- Needed: 80 a year, two in each painting robot.
- It stiffens the ledge where a front leg meets the pedestal. The leg stands outside the pedestal's wall and pushes up on the floor plate.
- Datum: the corner where the wall's outer face meets the top of the floor plate.
- Wall: steel, 4.76 mm, 280 mm high. Floor plate: steel, 12.7 mm, reaching 57 mm out from the wall here.
- Leg post: 44 mm across, 64 mm high, its axis 25 mm out from the wall. It is welded to the floor plate before the gusset goes in. An M16 cap screw goes in from above. The gusset stands beside the post, its middle 28 mm from the post's axis.
- Worst leg force: about 4 kN, from the machine's weight with arm and chairs all to one side.
- Paint mist and solvent.

Four kilonewtons acting 25 mm outside the wall make a couple of 100 N m. The gusset leads it up the wall instead of leaving it to the corner between floor and sheet.

It is a flat laser-cut piece of 9.53 mm S235, welded to both neighbours. With its middle 28 mm from the post's axis, that thickness leaves 1.2 mm beside the post. No weld fits in that gap: the post's own weld stops for the 25 mm that face the gusset. Nor does a torch reach the corner behind the post, which stands 3 mm off the wall. So from that corner the gusset is welded on its other side only, 38 mm out along the foot and up the wall to the post's top. The foot is 47 mm long, as far out as the post's far side, and leaves 10 mm of floor plate for the weld round its end.

The outer edge rises straight for 66 mm, just past the post's top, then slopes in to an 8 mm land at 130 mm. Along the wall, 100 N m over 9.53 × 130²/6 is under 4 MPa. The inner corner has no notch, so the weld between wall and floor stops on each side of it.

CAD program (FreeCAD, mm):

```python
"""Leg gusset."""

import FreeCAD as App
import Part
from FreeCAD import Vector

T10 = 9.53
GUSSET = [(0, 0), (47, 0), (47, 66), (8, 130), (0, 130)]

outline = Part.makePolygon([Vector(x, y, 0) for x, y in [*GUSSET, GUSSET[0]]])
result = Part.Face(outline).extrude(Vector(0, 0, T10))

Part.show(result)
```
